The tube you're designing carries a small boat's propeller pod and turns it ±40°. Datum: the steering axis, and the pod's mounting face as height zero.

Two plastic bushes for a 25 mm shaft sit on the axis, at heights 245 to 276 mm and 323 to 354 mm. A tiller clamps on at 356 to 372 mm and needs a flat for its set screw. The pod's joint lies 100 mm forward of the axis. There the tube is welded into a 7 mm flange, whose 25.3 mm hole has a flat 12 mm from its centre, to starboard. The tube's end must stay 1 mm back from the mounting face.

The pod pushes with 130 N in any direction, 32 mm below that face, and twists its joint with 15 N·m. A 9 mm cable runs inside. Salt water; sixty a year.

The tube has to run in bushes, take a weld and stand in salt water, so it is stainless 316. It is cranked on a mandrel bender, which keeps the bore open for the cable.

At the lower bush the lever is about 291 mm, so 130 N gives 38 N·m. A 25 × 2 mm tube has a section modulus of 770 mm³: 49 MPa, a quarter of yield. The 21 mm bore leaves ample room for the cable.

Two 45° bends of 60 mm radius make the 100 mm offset. A straight 50 mm foot keeps the weld clear of the bend, and the upper bend ends about 44 mm below the lower bush, so only straight tube runs in it.

Both flats are 0.6 mm deep and milled in one holding, so pod and tiller point the same way. The lower one is 6 mm long, and its shoulder stops the flange at the right depth.

The model, in OpenSCAD:

```openscad
// Steering tube. Its lower end is at z = 0, 1 mm above the pod's mounting face; x is starboard, y forward.

$fn = 96;

TUBE_D = 25;
TUBE_WALL = 2;
TUBE_FLAT = 0.6;
TUBE_FLAT_L = 20;
TUBE_FLANGE_T = 7;
TUBE_L = 373;
TUBE_FOOT_L = 50;
TUBE_SUNK = TUBE_FLANGE_T - 1;
// the tube is cranked forward, so that the side force on the duct round the propeller, aft of the pod's joint, acts close behind the steering axis
POD_LEAD = 100;
TUBE_BEND = 45;
TUBE_BEND_R = 60;
TUBE_KNEE_Z = TUBE_FOOT_L + TUBE_BEND_R * tan(TUBE_BEND / 2);
TUBE_HEAD_Z = TUBE_KNEE_Z + POD_LEAD / tan(TUBE_BEND) + TUBE_BEND_R * tan(TUBE_BEND / 2);  // end of the upper bend
EDGE = 0.5;  // lead-in chamfer

BEND_STEPS = 24;
eps = 0.01;

// Round bar along the cranked path; foot and head list the [z, diameter] of its straight ends, upwards.
module cranked_bar(d, foot, head) {
    // each ring: [y, z, tilt, diameter]
    rings = concat(
        [for (p = foot) [POD_LEAD, p[0], 0, p[1]]],
        [for (i = [0 : BEND_STEPS])
            let (t = TUBE_BEND * i / BEND_STEPS)
            [POD_LEAD - TUBE_BEND_R * (1 - cos(t)), TUBE_FOOT_L + TUBE_BEND_R * sin(t), t, d]],
        [for (i = [0 : BEND_STEPS])
            let (t = TUBE_BEND * (1 - i / BEND_STEPS))
            [TUBE_BEND_R * (1 - cos(t)), TUBE_HEAD_Z - TUBE_BEND_R * sin(t), t, d]],
        [for (p = head) [0, p[0], 0, p[1]]]
    );
    n = $fn;
    last = len(rings) - 1;

    polyhedron(
        points = [
            for (s = rings, i = [0 : n - 1])
                let (a = 360 * i / n, r = s[3] / 2)
                [r * cos(a), s[0] + r * sin(a) * cos(s[2]), s[1] + r * sin(a) * sin(s[2])]
        ],
        faces = concat(
            [[for (i = [0 : n - 1]) i]],
            [for (k = [0 : last - 1], i = [0 : n - 1])
                [k * n + i, (k + 1) * n + i, (k + 1) * n + (i + 1) % n]],
            [for (k = [0 : last - 1], i = [0 : n - 1])
                [k * n + i, (k + 1) * n + (i + 1) % n, k * n + (i + 1) % n]],
            [[for (i = [n - 1 : -1 : 0]) last * n + i]]
        ),
        convexity = 4
    );
}

module leg() {
    bore = TUBE_D - 2 * TUBE_WALL;

    difference() {
        cranked_bar(
            TUBE_D,
            [[0, TUBE_D - 2 * EDGE], [EDGE, TUBE_D]],
            [[TUBE_L - EDGE, TUBE_D], [TUBE_L, TUBE_D - 2 * EDGE]]
        );
        cranked_bar(bore, [[-eps, bore]], [[TUBE_L + eps, bore]]);

        // for the tiller's set screw
        translate([TUBE_D / 2 - TUBE_FLAT, -TUBE_D / 2, TUBE_L - TUBE_FLAT_L])
            cube([TUBE_D, TUBE_D, TUBE_FLAT_L + eps]);

        // clocks and stops the flange
        translate([TUBE_D / 2 - TUBE_FLAT, POD_LEAD - TUBE_D / 2, -eps])
            cube([TUBE_D, TUBE_D, TUBE_SUNK + eps]);
    }
}

leg();
```
